On a palletiser's carriage a horizontal tube, 50 mm deep and 100 mm wide, brings cables to the moving end of a cable chain that hangs below it. This part joins the two and encloses the cables in between. Counted down from the tube's underside, the body of the chain's end bracket reaches from 3 to 48 mm and its first hinge lies at 70 mm, below which the links must swing freely. The bracket is 75 x 42 mm in section. It has two M5 threads in one of its wide faces, 30 mm down and 30 mm apart. The load is the hanging chain with its cables, a few kilograms, as the carriage rises and falls. The yearly number is 60.

The part must surround a bracket of 75 x 42 mm and let cables through, which a short piece of rectangular tube does as it comes. A 90 x 50 x 3 mm section is 84 x 44 mm inside. The bracket sits against one wide wall, with 2 mm free behind it and 4.5 mm at each side, enough to guide it in by hand.

I saw the tube to 55 mm. That covers the bracket's body and stops 15 mm above the first hinge, so the links can swing. The upper end is welded to the horizontal tube, and mild steel suits that.

Two 5.5 mm holes in the one wall, 30 mm down and 30 mm apart, take the M5 screws from outside, where a key reaches them. The load is far below what the 3 mm wall can carry; the section is set by the bracket's size.

The model, in FreeCAD:

```python
"""Post socket."""

import FreeCAD as App
import Part
from FreeCAD import Vector

CARRIAGE_Z = 755
LINK_Z = 1050
LINK_SCREWS = (40, 15)
TUBE_T = 3
POST_W = 90
POST_D = 50
POST_TOP = 365
SOCKET_H = 55
CLEAR = {4: 4.5, 5: 5.5, 6: 6.6, 8: 9, 10: 11, 12: 13.5, 14: 15.5, 16: 17.5}  # ISO 273 medium holes


def both(size):
    return -size, size


def rounded_bar(w, h, r, span):
    """A bar along Z between the limits of span, with its four long edges rounded."""
    length = span[1] - span[0]
    bar = Part.makeBox(w, h, length, Vector(-w / 2, -h / 2, span[0]))
    return bar.makeFillet(r, [e for e in bar.Edges if abs(e.BoundBox.ZLength - length) < 0.01])


def hollow_section(w, h, wall, span):
    outer = rounded_bar(w, h, 2 * wall, span)
    inner = rounded_bar(w - 2 * wall, h - 2 * wall, wall, span)
    return outer.cut(inner)


part = hollow_section(POST_D, POST_W, TUBE_T, (-SOCKET_H, 0))
for y in both(LINK_SCREWS[1]):
    start = Vector(0, y, LINK_Z + LINK_SCREWS[0] - CARRIAGE_Z - POST_TOP)
    part = part.cut(Part.makeCylinder(CLEAR[5] / 2, POST_D, start, Vector(1, 0, 0)))

result = part
Part.show(result)
```
